- Hips and both legs of a toy robot that sits astride a car. They hold him on the seat, and his torso twists on them.
- Datum: the waist's upright axis, and the seat's face as height 0.
- Seat: two tapered sockets, 5.2 mm across below a lead-in that opens to 5.8 mm at the face, and 6.4 deep, 9 mm left and right of the axis. Two slots, 2.3 x 7.7 mm, have their outer walls 9.25 mm fore and aft, with a catching edge 3 mm down.
- The car's spine between the legs is about 35 mm wide. The foot wells lie 18 mm below the seat.
- Torso: its 1.3 mm floor has its underside at +8.15 mm and a 9.35 mm hole. It turns through 30 degrees and must not lift off.
- Loads: 50 N down through the torso; a child lifts the robot off with 10 to 20 N.
- Moulds open straight, without side cores. 200,000 a year.

Hips, legs, waist post and seat fastening are one ABS moulding, open underneath, with walls of about 1.3 mm.

The torso turns on a 9 mm post. Two lugs on top reach 6.2 mm from the axis, past the hole's 4.7 mm radius, so the torso's two halves must close round the post. Windows in the deck under the lugs let the core form them.

Two 5 mm pegs locate the hips on the seat. Their 2 degree taper lets them rock out once the hooks are free. The pegs' thicker roots also carry the 50 N down to the seat. They are 6.1 mm across, so each stands on a ring only 0.13 mm wide round its socket; the two rings give 5 mm², and ABS bears the 10 N/mm².

The hooks are about 10 mm long down to the catch, 7 wide and 1.2 to 1.4 thick, with barbs that hold by 0.5 mm. Bending one takes about 4 N. Over the 45 degree release face, with friction, that becomes some 7 N each, or 15 N for the pair. The barbs are moulded through openings in the deck.

CAD program (build123d, mm):

```python
"""Legs. Hips and both legs, open below, with the waist post above, and the seat's two pegs and two hooks.
The waist's axis is z, and the robot faces -x. Heights are above the floor under the car: the seat's face is at z = 42.9."""

import math
from build123d import *

THIN = 1.3
DRAFT, FIT_DRAFT, LEAN = 0.7, 0.55, 0.03  # degrees on ribs and bosses, and on deep fits; slope at the foot of sculpted walls
LEAD_IN = 0.3
SEAT_Z = 42.9
SOLE_Z = 25.6
DECK_Z = 51
SEAT_PEG_Y, SEAT_PEG_D, SEAT_PEG_L = 9, 5, 6
SEAT_DRAFT, CATCH_Z = 2, 39.9  # the pegs rock out freely once the hooks let go
HOOK_X, HOOK_W, BARB = 9.1, 7, 0.5  # outer face, width, and hold under the seat
WAIST_D, WAIST_LUG, LUG_Z = 9, (6.4, 6, 1.6), DECK_Z + THIN + 0.45  # reach and width of the lugs' windows, and the lugs' thickness; the lugs are 0.2 smaller all round
PELVIS = [(SEAT_Z - 1, -1.5, 16.3, 21.5), (47.5, -1.5, 15.7, 19.8), (DECK_Z, -1.5, 13.8, 15.8)]  # z, x, half length, half width
SHIN = [(SOLE_Z - 1, -21, 26.2, 9, 7), (35, -21, 25.9, 8.6, 6.5), (42, -21, 25, 7.8, 5.7), (47, -20.4, 24.2, 6.4, 4.6), (49.3, -20, 23.8, 3.2, 2.4)]  # z, x, y, half length, half width
BOOT = [(-40.7, 26.3, 2.5, 25, 2.3), (-40, 26.3, 4.2, 29, 2.4), (-37.5, 26.3, 6, 32.3, 2.6), (-32, 26.3, 6.9, 34, 2.8), (-26, 26.3, 7.3, 35.5, 3), (-21, 26.3, 6.4, 35.5, 3)]
KNEE, HIP, THIGH_R, THIGH_Z = (-20, 24), (-3, 10.5), (5.2, 8.8), (43, 41.6)
SADDLE, SADDLE_X = [(18.8, SOLE_Z - 3), (17.6, 30), (16.3, 37), (14.4, 41), (11.8, SEAT_Z)], -11.3  # the legs are open toward the car inside these


class Post(BasePartObject):
    """A drafted boss from the height of its root to that of its tip, where it is d across."""

    def __init__(self, d, root, tip, draft=DRAFT, mode=Mode.ADD):
        high = abs(tip - root)
        foot = Plane((0, 0, root), x_dir=(1, 0, 0), z_dir=(0, 0, tip - root))
        super().__init__(Solid.make_cone(d / 2 + high * math.tan(math.radians(draft)), d / 2, high, foot) if draft else Solid.make_cylinder(d / 2, high, foot), mode=mode)


class Rib(BasePartObject):
    """A drafted block from the height of its root to that of its tip, where it is length by width."""

    def __init__(self, length, width, root, tip, draft=DRAFT, mode=Mode.ADD):
        high = abs(tip - root)
        more = high * math.tan(math.radians(draft))
        wedge = Solid.make_wedge(length + 2 * more, high, width + 2 * more, more, more, length + more, width + more)
        upright = Location((0, 0, root), (math.copysign(90, tip - root), 0, 0)) * Location((-length / 2 - more, 0, -width / 2 - more))
        super().__init__(wedge.moved(upright), mode=mode)


class Turned(BasePartObject):
    """A body of revolution about z, from the (radius, z) corners of its section."""

    def __init__(self, *corners, mode=Mode.ADD):
        super().__init__(Solid.revolve(Face(Wire.make_polygon([(r, 0, z) for r, z in corners])), 360, Axis.Z), mode=mode)


class Peg(Turned):
    """A peg that is d across at its root, with a lead-in at its tip."""

    def __init__(self, d, root, tip, draft=0.0):
        way, r = math.copysign(LEAD_IN, tip - root), d / 2 - abs(tip - root) * math.tan(math.radians(draft))
        super().__init__((0, root), (d / 2, root), (r, tip - way), (r - LEAD_IN, tip), (0, tip))


def both(x, y, z=0):
    return (x, y, z), (x, -y, z)


def eased(rows, count):
    """Rows at even steps, on curves that pass through the given ones and never overshoot them."""
    steps = [math.hypot(b[0] - a[0], max(abs(b[i] - a[i]) for i in (1, 2, 3))) for a, b in zip(rows, rows[1:])]
    rates = [[(v - u) / h for u, v in zip(a, b)] for a, b, h in zip(rows, rows[1:], steps)]
    slopes = [rates[0], *([2 * p * q / (p + q) if p * q > 0 else 0 for p, q in zip(a, b)] for a, b in zip(rates, rates[1:])), rates[-1]]
    out = []
    for i in range(count):
        s, k = i * sum(steps) / (count - 1), 0
        while k < len(steps) - 1 and s > steps[k]:
            s, k = s - steps[k], k + 1
        t, h = s / steps[k], steps[k]
        out.append([(1 + 2 * t) * (1 - t) ** 2 * a + t * (1 - t) ** 2 * h * p + t * t * (3 - 2 * t) * b + t * t * (t - 1) * h * q for a, b, p, q in zip(rows[k], rows[k + 1], slopes[k], slopes[k + 1])])
    return out


def arch_section(row, base, count):
    """Points over one section: a single arch, or a wide and a narrow one blended together."""
    x, y, *rest = row
    arches = [rest[i : i + 3] for i in range(0, len(rest), 3)]
    wide, high, blend = arches[0][0], max(top for _, top, _ in arches) - base, 14
    points = []
    for k in range(count):
        dy, dz = wide * math.cos(math.pi * k / (count - 1)), high * abs(math.sin(math.pi * k / (count - 1)))
        r = sum(((abs(dy) / w) ** n + (dz / (top - base)) ** n) ** (-blend / n) for w, top, n in arches) ** (1 / blend)
        points.append(Vector(x, y + r * dy * (1 - LEAN * r * dz / wide), base + r * dz))
    return points


def arch(rows, base, wall=0.0, sections=16, points=17):
    """A smooth solid along x that stands on z = base and draws along z; with wall, the skin that far inside it."""
    net = [arch_section(row, base, points) for row in eased(rows, sections)]
    wires = []
    for i, line in enumerate(net):
        before, after = net[max(i - 1, 0)], net[min(i + 1, sections - 1)]
        line = [p + (after[k] - before[k]).cross(line[min(k + 1, points - 1)] - line[max(k - 1, 0)]).normalized() * wall for k, p in enumerate(line)]
        line = [Vector(line[points // 2].X if i in (0, sections - 1) else p.X, p.Y, base if k in (0, points - 1) else p.Z) for k, p in enumerate(line)]
        wires.append(Wire([Edge.make_spline(line, parameters=list(range(points))), Edge.make_line(line[-1], line[0])]))
    return Solid.make_loft(wires)


def oval(centre, across, up, n=2.0):
    """A closed section from its two half axes; n = 2 is an ellipse, and more is fuller."""
    turns = [(math.sin(k * math.pi / 6), -math.cos(k * math.pi / 6)) for k in range(12)]
    points = [Vector(centre) + (Vector(across) * u + Vector(up) * v) / (abs(u) ** n + abs(v) ** n) ** (1 / n) for u, v in turns]
    return Wire([Edge.make_spline(points, periodic=True, parameters=list(range(13)))])


def saddle(more=0.0):
    """What the legs leave free for the car."""
    with BuildPart() as free:
        with BuildSketch(Plane.YZ):
            with BuildLine():
                flanks = [Spline([(side * (y + more), z + more) for y, z in SADDLE]) for side in (1, -1)]
                for end in (0, 1):
                    Line(flanks[0] @ end, flanks[1] @ end)
            make_face()
        extrude(amount=58, both=True)
        with Locations((SADDLE_X + 30, 0)):
            Rib(60 + 2 * more, 110, SOLE_Z - 3, SEAT_Z + more, 1.5)
        Rib(140, 130, 0, SOLE_Z + more, 0)
    return free.part


def leg(wall):
    """Thigh, shin and boot of the right leg, or with wall their insides."""
    way = Vector(HIP) - Vector(KNEE)
    ends = []
    for at, r, z, more in zip((KNEE, HIP), THIGH_R, THIGH_Z, (wall, 0)):
        with BuildSketch(Plane(Vector(at) + way.normalized() * (more - 1), x_dir=(-way.Y, way.X, 0), z_dir=way.normalized() - Vector(0, 0, 0.025))) as end:
            with BuildLine():
                top = CenterArc((0, z), r - wall, 2, 176)
                Polyline(top @ 1, (wall - r - 0.7, SOLE_Z - 1.5 - wall), (r + 0.7 - wall, SOLE_Z - 1.5 - wall), top @ 0)
            make_face()
        ends.append(end.sketch.face().outer_wire())
    rows = [(z - wall * (k / 4) ** 3, x, y, a - wall * (1 - (k == 4) / 3), w - wall * (1 - (k == 4) / 3)) for k, (z, x, y, a, w) in enumerate(SHIN)]
    shin = [oval((x, y, z), (0, w, 0), (-a, 0, 0), 2.3) for z, x, y, a, w in eased(rows, 14)]
    return [Solid.make_loft(ends), Solid.make_loft(shin), arch(BOOT, SOLE_Z - 2, wall)]


def hips(wall):
    pelvis = Solid.make_loft([oval((x, 0, z - wall), (0, w - wall, 0), (a - wall, 0, 0), 2.3) for z, x, a, w in PELVIS])
    right = leg(wall)
    return [pelvis, *right, *(s.mirror(Plane.XZ) for s in right)]


def hook_windows():
    """Openings in the deck, through which the barbs of the hooks are moulded."""
    with BuildPart() as openings:
        for side in (1, -1):
            with Locations((side * (HOOK_X + 0.5), 0)):
                Rib(1.4, HOOK_W + 0.4, CATCH_Z - 0.8, DECK_Z + 1, 0)
    return openings.part


def hooks():
    """Two spring hooks under the deck; their barbs have a 30 degree lead-in and let go over 45 degrees."""
    root, nose_x, tip = DECK_Z - 1, HOOK_X + 0.15 + BARB, CATCH_Z - 2.4
    with BuildPart() as pair:
        with BuildSketch(Plane.XZ):
            Polygon((HOOK_X - 1.5, root), (HOOK_X - 1.1, tip), (HOOK_X - 0.25, tip), (nose_x, tip + 1.55), (nose_x, CATCH_Z - 0.05 - BARB), (HOOK_X, CATCH_Z + 0.1), (HOOK_X - 0.12, root), align=None)
            mirror(about=Plane.YZ)
        extrude(amount=HOOK_W, both=True)
        Rib(30, HOOK_W, root + 1, tip - 1, FIT_DRAFT, mode=Mode.INTERSECT)
    return pair.part


with BuildPart() as room:
    add(hips(THIN))
    with Locations(*both(0, SEAT_PEG_Y)):
        Post(SEAT_PEG_D + 1, DECK_Z, SEAT_Z - 1, 2, mode=Mode.SUBTRACT)
with BuildPart() as legs:
    add(hips(0))
    add(saddle(), mode=Mode.SUBTRACT)
    add(room.part, mode=Mode.SUBTRACT)
    with Locations(*both(0, SEAT_PEG_Y)):
        Peg(SEAT_PEG_D, SEAT_Z, SEAT_Z - SEAT_PEG_L, SEAT_DRAFT)
        Post(2, SEAT_Z - SEAT_PEG_L, DECK_Z - THIN - 0.3, mode=Mode.SUBTRACT)
    Rib(2 * WAIST_LUG[0], WAIST_LUG[1], DECK_Z - 2, DECK_Z + 0.5, 0, mode=Mode.SUBTRACT)  # windows under the lugs
    add(hook_windows(), mode=Mode.SUBTRACT)
    add(hooks())
    Post(WAIST_D, DECK_Z - THIN, LUG_Z + WAIST_LUG[2], FIT_DRAFT)
    Rib(2 * WAIST_LUG[0] - 0.4, WAIST_LUG[1] - 0.4, LUG_Z, LUG_Z + WAIST_LUG[2], 0)
    Post(WAIST_D - 2 * THIN, DECK_Z - 2, LUG_Z, mode=Mode.SUBTRACT)

result = legs.part
```
